Wanted: the moving hot bar that seals pouch cells under vacuum, 120 a year. It comes down 20 mm onto a fixed land, 204 × 5 mm, with up to 1.2 kN. Measure from that land's centre.

The cell lies right in front, so nothing may project ahead of the land. Temperature is up to 250 °C, even along the seam, with 220 °C reached in ten minutes.

Above is an insulated holder with M5 screws at 0 and ±75 mm and 4 mm dowels at ±55, standing 4 mm proud, all 16 mm behind centre. The heater is 8 × 230 mm, 457 W, and must come out forwards with the bar in place. A strip 240 × 20 × 8 mm clamps it, its middle 4 mm above the heater's axis, with M4 screws at ±32 and ±96, 8 mm above that axis.

Gap stops on M5 studs, with heads 10 mm across and 3 mm high, sit at ±113, 2.5 mm behind centre. The rear takes an M6 thermocouple, a cut-out on two M3 screws 24 mm apart, and an M4 earth screw.

One heater has to warm a 204 mm seam evenly, so the bar is copper. It is milled on four sides and lapped on its land. With its strip it weighs about 1.5 kg, and 1.5 × 385 × 200 / 457 = 253 s brings it to 220 °C, before losses.

The body is 240 × 25 mm, and 34 high with the land. The land stands 3 mm proud at the front edge, close to the cell. Its edges are broken 0.2 mm so that they don't cut the film, which leaves 4.6 mm flat.

A channel 8 mm deep and 21 high runs along the front, with half the heater's bed in its floor. The strip lies flush in it, and the heater comes out forwards without disturbing the bar.

Copper grows 0.29 mm between the middle and outer screws at 250 °C. The dowels therefore run in lengthwise slots, 7 × 4.03 mm. The stops' threads lie beyond the land's ends, so the gap is set on the bar itself.

The part in build123d (millimetres):

```python
"""Upper bar, drawn as the lower one and then mirrored. Its back lies on z = 0 and its land faces -z, with the land's centre at (0, 0, -34); the front is -y."""

from build123d import *

X, Y, Z = Vector(1, 0, 0), Vector(0, 1, 0), Vector(0, 0, 1)
HIGH = (Align.CENTER, Align.CENTER, Align.MAX)
BOTH = (-1, 1)
G18, G14, G38 = 9.73, 13.16, 16.66  # ISO 228 G1/8, G1/4 and G3/8
PITCH = {3: 0.5, 4: 0.7, 5: 0.8, 6: 1, 8: 1.25, 10: 1.5, 12: 1, 20: 1.5, 22: 1.5, 30: 1.5, G18: 0.907, G14: 1.337, G38: 1.337}
BAR_L, BAR_W, BAR_H, LAND_L, LAND_W, LAND_H, LAND_EDGE = 240, 25, 34, 204, 5, 3, 0.2
BAR_FRONT, BAR_REAR = -LAND_W / 2, BAR_W - LAND_W / 2  # the land is the bar's front edge, and its middle lies on y = 0
BAR_SCREWS = [(k * 75, 16) for k in (-1, 0, 1)]
HEATER_D = 8
HEATER_UP = 17.5
CLAMP_W = 20
CLAMP_T = 8
CLAMP_UP = 13.5
CLAMP_PLAY = 0.5
CLAMP_SCREW_XS = [k * 32 for k in (-3, -1, 1, 3)]
CLAMP_SCREW_UP = 9.5
HEATER_Y = BAR_FRONT + CLAMP_T
BAR_PROBE_X = -20
BAR_CUTOUT_X = 20
CUTOUT_PITCH = 24
BAR_EARTH_X = -85
BAR_DOWELS = [(s * 55, 16) for s in BOTH]
DOWEL_SLOT = (7, 4.03)
DOWEL_SLOT_DEEP = 5
GAP_STOP_D = 10
GAP_STOPS = [(s * 113, BAR_FRONT + GAP_STOP_D / 2) for s in BOTH]  # on the bars themselves, beyond both ends of the land


def at(point, axis=Z, x=None):
    """A place whose own z lies along axis."""
    return Location(Plane(origin=point, x_dir=x or (Y if abs(Vector(axis).X) > 0.9 else X), z_dir=axis))


def level(points, z, axis=Z, x=None):
    """Places at the points (x, y), all at one height."""
    return [at((u, v, z), axis, x) for u, v in points]


def slab(w, h, z0, z1, centre=(0, 0), mode=Mode.ADD):
    with Locations((*centre, (z0 + z1) / 2)):
        Box(w, h, abs(z1 - z0), mode=mode)


def drilled(places, d, depth):
    with Locations(*places):
        Cylinder(d / 2, depth, align=HIGH, mode=Mode.SUBTRACT)


def thread_core(d):
    return {G38: 15}.get(d, round(d - PITCH[d], 1))


def tapped(places, d, depth):
    """Blind threads, with the core drilled on for the tap's lead."""
    drilled(places, d, depth)
    drilled(places, thread_core(d), depth + 1.5 * PITCH[d])


def dowel_slots(points, depth=DOWEL_SLOT_DEEP):
    """Slots along x in the underside, z = 0."""
    with BuildSketch(mode=Mode.PRIVATE) as slots:
        with Locations(*points):
            SlotOverall(*DOWEL_SLOT)
    extrude(slots.sketch, amount=depth, mode=Mode.SUBTRACT)


def bar_rear(x):
    """A place on a sealing bar's rear face, level with the heater."""
    return at((x, BAR_REAR, HEATER_UP), Y)


def make_lower_bar():
    """Its back lies on z = 0, the sealing land faces +z. The heater lies in the floor of a channel, and comes out toward the operator."""
    shoulder, channel = BAR_H - LAND_H, CLAMP_W / 2 + CLAMP_PLAY
    with BuildPart() as bar:
        slab(BAR_L, BAR_W, 0, shoulder, (0, BAR_REAR - BAR_W / 2))
        slab(LAND_L, LAND_W, shoulder, BAR_H)
        chamfer(bar.edges().group_by(Axis.Z)[-1], LAND_EDGE)  # so that the land doesn't cut the film
        slab(BAR_L, CLAMP_T, CLAMP_UP - channel, CLAMP_UP + channel, (0, HEATER_Y - CLAMP_T / 2), Mode.SUBTRACT)
        drilled([at((BAR_L / 2, HEATER_Y, HEATER_UP), X, -Y)], HEATER_D, BAR_L)
        tapped([at((x, HEATER_Y, CLAMP_SCREW_UP), -Y) for x in CLAMP_SCREW_XS], 4, 9.5)
        tapped(level(BAR_SCREWS, 0, -Z), 5, 9.2)
        dowel_slots(BAR_DOWELS)
        drilled(level(GAP_STOPS, shoulder), 5, shoulder - CLAMP_UP - channel)  # M5
        tapped([bar_rear(BAR_PROBE_X)], 6, 6.5)
        tapped([bar_rear(BAR_CUTOUT_X + s * CUTOUT_PITCH / 2) for s in BOTH], 3, 6.5)
        tapped([bar_rear(BAR_EARTH_X)], 4, 6.5)
    return bar.part


lower = make_lower_bar()
with BuildPart() as bar:
    add(lower)
    mirror(about=Plane.XY, mode=Mode.REPLACE)

result = bar.part
```
